A robot thumb swings on an upright axis, and bends on a second axis that swings with it. Design the body between. Heights are from the wrist face; distances are from the upright axis, toward the thumb.

- Two fixed 3 mm pins, above and below, in jaws whose faces are at 34.95 and 62.1.
- The swing drive's pin runs in a straight line 7 mm behind the axis at height 36.5, with a shoe 3.6 mm square and 2.8 thick. In mid-swing that side faces 16 degrees off the thumb's own line, clockwise seen from above. Room there, between the drive's cheeks, is from 34.95 to 38.05. Force 440 N.
- Swing: -36 to 34 degrees, ending on metal. The upper jaw has shoulders for a 3 mm stop, 5.1 from the axis.
- Thumb: fork 7.2 mm wide, 3 mm pin at 12, height 50. It bends from level to 50 degrees upward.
- Its drive link, 2.5 thick, with an eye of 2.2 radius, has a 2 mm pin at 15.4, height 42.5. It is 4.4 wide all along, and stands 46.7 degrees up when the thumb is fully bent. Force 530 N.
- Bought bushes 3 x 4 x 3 are available. 200 a year.

All five interfaces sit on one stiff body, so it is milled in one piece from 7075 and anodised.

The body is 7 mm wide, to fit the thumb's fork, and 27 mm tall between the jaws. A 4 mm bore runs through it with a bush at each end, so the swing pins steady it over its full height. The thumb's pin has two more bushes. A 3.1 mm slot takes the drive link. At full bend the link's flank lies 2.2 mm from the link's centre line, and the slot's upper front edge, left sharp, would lie only 2.16 from it, an overlap of 0.04 mm. So that edge has a bevel of about 0.3 mm, parallel to the flank and 2.4 mm from the centre line, which leaves 0.2 mm of clearance.

At the foot a forked lever, 3 mm thick and 12 wide, holds the shoe with 0.05 mm of play a side. At the end of the swing the shoe stands 8.65 mm out and presses with 440 / cos 36 = 544 N. On a prong 4.15 mm wide, rooted at 4.1, that is about 285 MPa, and 7075 yields near 500.

A 3 mm peg, 1.7 high, on the top meets the jaw's shoulders.

The model, in FreeCAD:

```python
"""Cradle. About its swing axis, y along the thumb. The forked lever at its foot takes the slider's shoe."""

import math
import FreeCAD as App
import Part
from FreeCAD import Vector

PIN_HOLE = 2.04
LEAD_IN = 0.3
BUSH_D = 4
SLIDE_PLAY = 0.05
SLOT = 3.1  # takes the thumb's drive link
BALL_W = 3
THUMB_YAW = 16
THUMB_Z = 50
THUMB_OFFSET = 12
SWING_DRIVE_Z = 36.5
LEVER_R = 9.2
LEVER_W = 12
LEVER_ROOT = 4.1
SHOE = 3.6
CRADLE_W = 7
CRADLE_TOP = 62
STOP_D = 3
STOP_REACH = 5.1
STOP_H = 1.7
META_HUB = 3.2
THUMB_EYE = 2.2
CRADLE_PIN = (3.4, -7.5)  # the drive link's pin, from the thumb's pin
LINK_RISE = 46.7  # the drive link's slope when the thumb is fully bent
LINK_GAP = 0.2  # from the link's flank, at that slope, to the slot's bevelled edge
X = Vector(1, 0, 0)
Z = Vector(0, 0, 1)


def belt(*wheels):
    """The outline that runs anticlockwise round circles (y, z, radius); a zero radius is a sharp corner."""
    runs = []
    for (u0, v0, r0), (u1, v1, r1) in zip(wheels, wheels[1:] + wheels[:1]):
        turn = math.atan2(v1 - v0, u1 - u0) - math.acos((r0 - r1) / math.hypot(u1 - u0, v1 - v0))
        out = Vector(0, math.cos(turn), math.sin(turn))
        runs.append((Vector(0, u0, v0) + out * r0, Vector(0, u1, v1) + out * r1))
    edges = []
    for (a, b), (c, _), (u, v, radius) in zip(runs, runs[1:] + runs[:1], wheels[1:] + wheels[:1]):
        edges.append(Part.LineSegment(a, b).toShape())
        if (c - b).Length > 1e-6:
            centre = Vector(0, u, v)
            middle = centre + (b + c - centre * 2).normalize() * radius
            edges.append(Part.Arc(b, middle, c).toShape())
    return Part.Face(Part.Wire(edges))


def outline(*corners):
    """A polygon through (x, y) or (x, y, corner radius)."""
    points, edges, ends = [Vector(c[0], c[1], 0) for c in corners], [], []
    for k, corner in enumerate(corners):
        here = points[k]
        back = (points[k - 1] - here).normalize()
        on = (points[(k + 1) % len(points)] - here).normalize()
        radius = corner[2] if len(corner) > 2 else 0
        half = back.getAngle(on) / 2
        short = radius / math.tan(half)
        middle = here + (back + on).normalize() * (radius / math.sin(half) - radius)
        ends.append((here + back * short, middle, here + on * short))
    for (a, middle, b), (c, _, _) in zip(ends, ends[1:] + ends[:1]):
        if (b - a).Length > 1e-6:
            edges.append(Part.Arc(a, middle, b).toShape())
        if (c - b).Length > 1e-6:
            edges.append(Part.LineSegment(b, c).toShape())
    return Part.Face(Part.Wire(edges))


def symmetric(*half):
    """An outline from the corners of its right half."""
    return outline(*half, *[(-c[0], *c[1:]) for c in reversed(half)])


def panel(u0, u1, v0, v1, r=0):
    return outline((u0, v0, r), (u1, v0, r), (u1, v1, r), (u0, v1, r))


def along_z(face, start, end):
    """Extrudes an (x, y) face."""
    return face.translated(Z * start).extrude(Z * (end - start))


def across(face, width):
    """Extrudes a (y, z) face to both sides."""
    return face.translated(X * (-width / 2)).extrude(X * width)


def lead_in(at, way, d):
    """The cone that widens a hole's mouth."""
    return Part.makeCone(d / 2 + LEAD_IN, d / 2, LEAD_IN, at, way)


CRADLE_FOOT = SWING_DRIVE_Z - BALL_W / 2

r, pin, lever_top = CRADLE_W / 2, (THUMB_OFFSET + CRADLE_PIN[0], THUMB_Z + CRADLE_PIN[1]), CRADLE_FOOT + BALL_W

body = across(belt(
    (0, CRADLE_FOOT, 0),
    (r, CRADLE_FOOT + 1, 1),
    (*pin, THUMB_EYE),
    (THUMB_OFFSET, THUMB_Z, META_HUB),
    (STOP_REACH + STOP_D / 2 + 0.1, CRADLE_TOP - 0.2, 0.2),
    (0, CRADLE_TOP, 0),
), CRADLE_W)
barrel = Part.makeCylinder(r, CRADLE_TOP - CRADLE_FOOT, Vector(0, 0, CRADLE_FOOT))
stop = Part.makeCylinder(STOP_D / 2, STOP_H, Vector(0, STOP_REACH, CRADLE_TOP))

# forked lever
lever = along_z(symmetric((LEVER_W / 2, -2 * LEVER_R), (LEVER_W / 2, 1 - LEVER_ROOT, 3), (r - 0.8, 2)), CRADLE_FOOT, lever_top)
lever = lever.common(Part.makeCylinder(LEVER_R, BALL_W, Vector(0, 0, CRADLE_FOOT)))
lever = lever.cut(along_z(panel(-SHOE / 2 - SLIDE_PLAY, SHOE / 2 + SLIDE_PLAY, -2 * LEVER_R, -LEVER_ROOT, 1.04), CRADLE_FOOT, lever_top))
lever.rotate(Vector(0, 0, 0), Z, -THUMB_YAW)

cradle = body.fuse(barrel).fuse(stop).fuse(lever).removeSplitter()

# drive link's slot
cradle = cradle.cut(along_z(panel(-SLOT / 2, SLOT / 2, pin[0] - THUMB_EYE - 1.8, 2 * pin[0], 1.5), CRADLE_FOOT, pin[1] + THUMB_EYE + 2))
bevel = Part.makeBox(SLOT, pin[0], 2 * (THUMB_EYE + LINK_GAP), Vector(-SLOT / 2, 0, -THUMB_EYE - LINK_GAP))
bevel.rotate(Vector(0, 0, 0), X, LINK_RISE)
bevel.translate(Vector(0, *pin))
cradle = cradle.cut(bevel)  # bevels the slot's upper front edge

# swing axis, with a lead-in at both ends
cradle = cradle.cut(Part.makeCylinder(BUSH_D / 2, CRADLE_TOP - CRADLE_FOOT, Vector(0, 0, CRADLE_FOOT)))
for face, way in ((CRADLE_TOP, Z * -1), (CRADLE_FOOT, Z)):
    cradle = cradle.cut(lead_in(Vector(0, 0, face), way, BUSH_D))

# pins' holes along x, with their lead-in on the right
for spot, d in (((THUMB_OFFSET, THUMB_Z), BUSH_D), (pin, PIN_HOLE)):
    mouth = Vector(CRADLE_W / 2, *spot)
    cradle = cradle.cut(Part.makeCylinder(d / 2, CRADLE_W, mouth, X * -1))
    cradle = cradle.cut(lead_in(mouth, X * -1, d))

result = cradle.removeSplitter()
Part.show(result)
```
